This part carries a 4 kg power feed on the right end of a knee mill's table. Other tables will get their own version. Sizes are from the leadscrew's axis and the table's end face.
- Table: four M10 or 3/8 in cap screws on 18 mm washers, 152 mm apart 48 mm up, and 66 mm apart 77 mm up.
- Unit: its round head, 84 mm across, bears on a flat 12 mm out. Two M6 screws come through it, 57 mm apart and 12 mm up, and end 1 mm short of the table. Two 5 x 14 mm spring pins, 16 mm apart and 31 mm up, go half into each part.
- The leadscrew passes through the middle.
- Below 38 mm under the axis the unit's body takes the room.

A jam puts 30 N m on the joint. Coolant and chips fall on it. 5,000 a year.

One unit must fit several table ends, so everything that belongs to this table is in one separate plate. At 5,000 a year it is die-cast in A380. The back and the seat are milled parallel, so the head stands square to the leadscrew.

The plate is 16 mm deep, but cored from behind to a 4 mm skin, with ribs from the middle to each table hole. The table screws sit in 18.4 mm counterbores whose floors are 6 mm from the table, which sinks most of each head. In a jam the outer pair alone would carry 30/0.152 = 197 N each. The M6 holes are tapped right through, which gives 11 mm of engaged thread. A bore at least 42.6 mm across clears the leadscrew. A hood rises 20 mm round the top and sides of the head, at least 0.6 mm clear of it, and sheds coolant over the joint.

CAD program (FreeCAD, mm):

```python
"""Adapter."""

import FreeCAD as App
import Part
from FreeCAD import Vector
import math

DRAFT = 1
HEAD_R = 41.9
HEAD_SCREWS = [(x, 12) for x in (-28.5, 28.5)]
HEAD_PINS = [(x, 31) for x in (-8, 8)]
ADAPTER_T, SEAT, HOOD_H, HOOD_R, RIB, ADAPTER_BORE = 16, 12, 32, 47.5, 4, 44
ADAPTER_OUTLINE = [(51.5, -32.5, 5), (67.5, 25.5, 14), (97.5, 34.5, 16), (86.5, 97.5, 7)]  # x, y, corner radius
TABLE_HOLES, TABLE_HOLE_D = [(-76, 48), (-33, 77), (33, 77), (76, 48)], 10.5  # for 3/8-16 or M10 cap screws on 18 mm washers
ORIGIN, Z = Vector(0, 0, 0), Vector(0, 0, 1)


def turned(*points):
    """The (radius, z) section revolved about z."""
    section = Part.makePolygon([Vector(r, 0, z) for r, z in points + points[:1]])
    return Part.Face(section).revolve(ORIGIN, Z, 360)


def drafted(d, start, end, angle=DRAFT):
    """A round boss or core, d across at z = start, that narrows toward z = end."""
    height = end - start
    return Part.makeCone(d / 2, d / 2 - height * math.tan(math.radians(angle)), height, Vector(0, 0, start))


def filleted_polygon(corners):
    """The face inside the (point, corner radius) corners."""
    turns = []
    for i, (point, r) in enumerate(corners):
        u = (corners[i - 1][0] - point).normalize()
        v = (corners[(i + 1) % len(corners)][0] - point).normalize()
        half = u.getAngle(v) / 2
        setback = r / math.tan(half)
        middle = point + (u + v).normalize() * (r / math.sin(half) - r)
        turns.append((point + u * setback, middle, point + v * setback))
    edges = []
    for i, (start, middle, end) in enumerate(turns):
        edges.append(Part.LineSegment(turns[i - 1][2], start).toShape())
        if corners[i][1]:
            edges.append(Part.Arc(start, middle, end).toShape())
    return Part.Face(Part.Wire(edges))


def tapered(face, height, angle=DRAFT, end_r=0):
    """The face drawn up from z = -1, its walls leaning in by the draft angle."""
    inset = height * math.tan(math.radians(angle))
    far = face.makeOffset2D(-inset).Faces[0]
    faces = [face, far.translated(Vector(0, 0, height))]
    for edge in face.Edges:
        first, last = edge.FirstParameter, edge.LastParameter
        start, middle, end = [edge.valueAt(t) for t in (first, (first + last) / 2, last)]
        is_arc = isinstance(edge.Curve, Part.Circle)
        if is_arc:
            centre = edge.Curve.Center
            lean, probe = (start - centre).normalize(), (middle - centre).normalize()
        else:
            lean = probe = (end - start).cross(Z).normalize()
        # the walls lean toward the inside of the face
        side = 1 if face.distToShape(Part.Vertex(middle + probe * 0.1))[0] < 1e-6 else -1
        rise = lean * (side * inset) + Vector(0, 0, height)
        if is_arc:
            line = Part.LineSegment(start, start + rise).toShape()
            axis = (start - centre).cross(middle - centre)
            faces.append(line.revolve(centre, axis, math.degrees(last - first)))
        else:
            faces.append(Part.Face(Part.makePolygon([start, end, end + rise, start + rise, start])))
    shell = Part.makeCompound(faces)
    shell.sewShape()
    solid = Part.makeSolid(shell.Shells[0])
    if end_r:
        solid = solid.makeFillet(end_r, [e for e in solid.Edges if abs(e.CenterOfMass.z - height) < 0.01])
    return solid.translated(Vector(0, 0, -1))


def rounded(plan, r):
    """The faces that have room for it, with their corners rounded."""
    return [face.makeOffset2D(-r).makeOffset2D(r).Faces[0] for face in plan.Faces if face.Area > 20 * r**2]


def disc(x, y, r):
    """A round face at x, y, its seam toward the origin."""
    circle = Part.makeCircle(r, Vector(-math.hypot(x, y), 0, 0))
    return Part.Face(Part.Wire([circle])).rotated(ORIGIN, Z, math.degrees(math.atan2(-y, -x)))


def hollow(r):
    """The plan of the hood's inside: a half circle, open toward -y."""
    arc = Part.Arc(Vector(r, 0, 0), Vector(0, r, 0), Vector(-r, 0, 0)).toShape()
    sides = Part.makePolygon([Vector(-r, 0, 0), Vector(-r, -50, 0), Vector(r, -50, 0), Vector(r, 0, 0)])
    return Part.Face(Part.Wire([arc] + sides.Edges))


def adapter_casting(stock=0):
    inside = HEAD_R + 0.5
    corners = ADAPTER_OUTLINE + [(-x, y, r) for x, y, r in ADAPTER_OUTLINE[::-1]]
    outline = filleted_polygon([(Vector(x, y, 0), r) for x, y, r in corners])

    # seat, hood and plate, from the leadscrew's axis outward
    points = [(0, -stock), (140, -stock), (140, ADAPTER_T), (HOOD_R + 1, ADAPTER_T), (HOOD_R, HOOD_H), (inside + 0.7, HOOD_H),
              (inside, SEAT - 0.6), (0, SEAT - 0.6)]
    radii = [0, 0, 0, 8, 2.5, 1, 1, 0]
    section = filleted_polygon([(Vector(x, 0, z), r) for (x, z), r in zip(points, radii)])

    webs = [
        Part.Face(Part.Wire([Part.makeCircle(ADAPTER_BORE / 2 + RIB - 1)])),
        Part.makePlane(140, RIB, Vector(-70, -RIB / 2, 0)),
        Part.makePlane(RIB, 50, Vector(-RIB / 2, -50, 0)),
    ]
    for x, y in TABLE_HOLES:
        rib = Part.makePlane(140, RIB, Vector(0, -RIB / 2, 0))
        webs.append(rib.rotated(ORIGIN, Z, math.degrees(math.atan2(y, x))))
    for places, r in ((TABLE_HOLES, 11.8), (HEAD_SCREWS, 6.5), (HEAD_PINS, 6)):
        webs += [disc(x, y, r) for x, y in places]

    room = outline.makeOffset2D(-RIB).Faces[0].cut(webs)
    pockets = [(room.cut(hollow(inside + RIB)), ADAPTER_T - RIB), (room.common(hollow(inside + 0.5)), SEAT - RIB)]

    leg = section.extrude(Vector(0, -40, 0))
    adapter = section.revolve(ORIGIN, Z, 180)
    adapter = adapter.multiFuse([leg, leg.mirror(ORIGIN, Vector(1, 0, 0))]).removeSplitter()
    adapter = adapter.common(tapered(outline, HOOD_H + 2, 1.5)).Solids[0]
    rim = [e for e in adapter.Edges if abs(e.CenterOfMass.z - ADAPTER_T) < 0.01 and e.CenterOfMass.y > 90]
    adapter = adapter.makeFillet(1.2, rim)

    # the raised seat, cut off 1 mm inside the outline
    r, y, z = inside - 2, ADAPTER_OUTLINE[0][1] + 1, SEAT + stock
    x = math.sqrt(r**2 - y**2)
    arc = Part.Arc(Vector(x, y, z), Vector(0, r, z), Vector(-x, y, z)).toShape()
    chord = Part.LineSegment(Vector(-x, y, z), Vector(x, y, z)).toShape()
    adapter = adapter.fuse(Part.Face(Part.Wire([arc, chord])).extrude(Vector(0, 0, -2)))

    for plan, depth in pockets:
        for face in rounded(plan, 1.6):
            adapter = adapter.cut(tapered(face, depth + 1, 2.5, 0.8))
    for x, y in HEAD_SCREWS + HEAD_PINS:
        adapter = adapter.cut(drafted(4.6, -1, SEAT - 2, 2.5).translated(Vector(x, y, 0)))
    adapter = adapter.cut(drafted(ADAPTER_BORE, -1, SEAT + 1, 3))
    core = turned((0, -1), (4.6, -1), (5, 6), (9.2, 6), (9.6, ADAPTER_T - 0.5), (11.1, ADAPTER_T + 1), (0, ADAPTER_T + 1))
    for x, y in TABLE_HOLES:
        adapter = adapter.cut(core.translated(Vector(x, y, 0)))
    return adapter


adapter = adapter_casting()
for places, d in ((TABLE_HOLES, TABLE_HOLE_D), (HEAD_SCREWS, 6), (HEAD_PINS, 5)):
    for x, y in places:
        adapter = adapter.cut(Part.makeCylinder(d / 2, HOOD_H + 2, Vector(x, y, -1)))

result = max(adapter.Solids, key=lambda solid: solid.Volume)
Part.show(result)
```
